Close the top of a small air cylinder in a gripper's aluminium body.

All depths count from the body's top face. The bore starts with a recess 23 mm across and 1.5 mm deep, then continues at 21 mm. An M5 air port enters from the side at 13 mm depth and must stay open. The piston's 8 mm spigot comes to rest against the underside of this piece, pressed by a 12 N spring. A flat mounting block is screwed onto the body's top face and covers the whole opening.

Pressure is 0.49 MPa, at most 0.8 MPa. The closure must be airtight and come out for a change of seals. 800 are needed each year.

Air lifts the plug with at most 0.8 × π/4 × 21² = 277 N. The mounting block already covers the opening, so it can take that force and the plug needs no thread or clip of its own.

A flange 22.8 mm across and 1.5 mm thick drops into the recess. It lies flush under the block and keeps the plug from sliding into the cylinder. The body below is 20.92 mm, an easy fit in the 21 mm bore, with a chamfer that leads it in.

One O-ring of 2 mm cord seals it. Its groove is 17.7 mm in diameter, which leaves 1.65 mm and squeezes the cord by about 17 percent. At 8 mm overall the plug ends 2.5 mm above the port's edge and gives the spigot a flat stop.

It is plain turned work: 6061-T6 bar, grooved, parted off and faced.

The model, in build123d:

```python
"""Bore plug."""

from build123d import *

Z = Vector(0, 0, 1)
CUT = Mode.SUBTRACT
BORE_D = 20
SEAL_ROOT = 16.7
SEAL_W = 2.65
PLUG_L = 8
PLUG_STEP = 1


def outline(corners, plane=Plane.XY):
    """A sketch through corners (u, v), or (u, v, radius) where they are rounded."""
    if sum(a[0] * b[1] - a[1] * b[0] for a, b in zip(corners, corners[1:] + corners[:1])) < 0:
        corners = corners[::-1]
    with BuildSketch(plane) as sketch:
        Polygon(*[c[:2] for c in corners], align=None)
        for u, v, radius in (c for c in corners if len(c) == 3 and c[2]):
            fillet(sketch.vertices().sort_by_distance((u, v, 0))[0], radius)
    return sketch.sketch


def oblong(u0, u1, v0, v1, radius=0):
    return [(u0, v0, radius), (u1, v0, radius), (u1, v1, radius), (u0, v1, radius)]


def turned(profile, at=(0, 0, 0), way=Z, mode=Mode.ADD):
    """A body of revolution through (radius, length) corners, from at along way."""
    axes = Plane(at, z_dir=way)
    corners = list(dict.fromkeys([(0, profile[0][1]), *profile, (0, profile[-1][1])]))
    return revolve(outline(corners, Plane(at, axes.x_dir, -axes.y_dir)), Axis(at, way), mode=mode)


def groove(d, start, end, at=(0, 0, 0), way=Z):
    axes = Plane(at, z_dir=way)
    revolve(outline(oblong(d / 2, d, start, end), Plane(at, axes.x_dir, -axes.y_dir)), Axis(at, way), mode=CUT)


PLUG_R = (BORE_D + PLUG_STEP) / 2 - 0.04
BORE_PLUG = [(PLUG_R - 0.5, -PLUG_L), (PLUG_R, 0.5 - PLUG_L), (PLUG_R, -1.5), (11.4, -1.5), (11.4, 0)]
PLUG_SEAL = -4.8

with BuildPart() as plug:
    turned(BORE_PLUG)
    groove(SEAL_ROOT + PLUG_STEP, PLUG_SEAL - SEAL_W / 2, PLUG_SEAL + SEAL_W / 2)

result = plug.part
```
